A contactor switches a motor by pulling an armature onto a fixed magnet. The fixed half is wanted.
- Datum: the middle of the rubber pad it stands on, in a pocket of 48.4 x 16.4 mm.
- Armature: lands at height 26. Its poles are 16 mm deep; the middle one is 14 mm wide and 0.2 mm shorter than the others, the outer two lie 16 to 24 mm from the middle.
- Coil: 1,500 turns, 120 V, 60 Hz. Its bobbin has a bore of 14.4 x 16.4 mm, stands at height 8 and reaches 15.7 mm to each side.
- Two copper shading rings of 1.5 mm bar, each with an opening of 4.5 x 16.2 mm, must be held in the outer poles, below the landing face.
- Springs push the armature back with 31 N when closed; it must stay shut without chatter.
- Blows at about 0.3 m/s, for years.
- Air round the contactor: 0 to 50 °C.
- 3,000 a year.

Alternating flux would drive eddy currents through solid iron and heat it, so the magnet is a stack of laminations: M400-50A, 0.5 mm thick, 16 mm deep. They are stamped and interlocked in the die, which needs no rivets.

It is an E, 48 x 26 mm. The middle leg is 14 mm wide, to fit the bobbin. Its peak flux density is 120 / (4.44 x 60 x 1500 x 224e-6) = 1.34 T, short of saturation. Each outer leg and the back carry half that flux, so 8 mm is enough for them. The windows are 9 mm wide and clear the bobbin by 0.3.

The pull of a single flux would fall to zero 120 times a second, and the springs would make the armature chatter. The rings delay part of the flux in the outer poles. One side of each lies in a groove 1.5 mm wide and 2.5 deep, so its top is 1 mm below the face and takes no blows. An undercut of 0.4 mm lets the copper be staked fast.

The pole faces are ground, so that the armature seats flat on the outer two. Its short middle pole leaves 0.2 mm of air over the middle leg, so that remanence can't hold it shut once the coil is off. The magnet's own three legs can therefore be equally high.

The model, in build123d:

```python
"""Contactor magnet."""

from build123d import *

MAGNET_W, MAGNET_H, MAGNET_STACK, MAGNET_BACK, MAGNET_WINDOW = 48, 26, 16, 8, (7, 16)
RING_X, RING_T, RING_DEPTH, RING_STAKE = 18, 1.5, 2.5, (0.4, 0.7)


def mid(size, centre=0):
    """The span of that size about a centre."""
    return centre - size / 2, centre + size / 2


def sided(side, span, centre=0):
    """A span on one side (1 or -1) of a centre."""
    return tuple(sorted(centre + side * end for end in span))


def rect(u, v, r=0):
    with BuildSketch() as sketch:
        with Locations((sum(u) / 2, sum(v) / 2)):
            Rectangle(u[1] - u[0], v[1] - v[0])
        if r:
            fillet(sketch.vertices(), r)
    return sketch.sketch


def lay(solid, span, axis, mode):
    """Adds a feature that was grown from z = 0 to the piece in hand, from span[0] toward span[1] along the axis."""
    plane, sense = {"X": (Plane.YZ, 1), "Y": (Plane.XZ, -1), "Z": (Plane.XY, 1)}[axis]
    if (span[1] - span[0]) * sense < 0:
        solid = solid.mirror(Plane.XY)
    add(plane.offset(sense * span[0]).location * solid, mode=mode)


def pad(sketch, span, axis="Z", draft=0, mode=Mode.ADD):
    """Extrudes a sketch over a span; with draft it narrows from the span's start."""
    with BuildPart() as feature:
        extrude(sketch, abs(span[1] - span[0]), dir=(0, 0, 1))
    walls = feature.faces().filter_by(Plane.XY, reverse=True)
    lay(feature.solid().draft(walls, Plane.XY, draft) if draft else feature.part, span, axis, mode)


def cut(sketch, span, axis="Z", draft=0):
    pad(sketch, span, axis, draft, Mode.SUBTRACT)


def e_stack(width, height, back, window, stack):
    """An E of laminations in X and Z, standing on its back."""
    pad(rect(mid(width), (0, height)), mid(stack), "Y")
    for side in (1, -1):
        cut(rect(sided(side, window), (back, height)), mid(stack), "Y")


floor = MAGNET_H - RING_DEPTH
with BuildPart() as magnet:
    e_stack(MAGNET_W, MAGNET_H, MAGNET_BACK, MAGNET_WINDOW, MAGNET_STACK)
    for side in (1, -1):  # undercut grooves for the shading rings
        cut(rect(sided(side, (RING_X, RING_X + RING_T)), (floor, MAGNET_H)), mid(MAGNET_STACK), "Y")
        cut(rect(sided(side, (RING_X - RING_STAKE[0], RING_X)), (floor, floor + RING_STAKE[1])), mid(MAGNET_STACK), "Y")

result = magnet.part
```
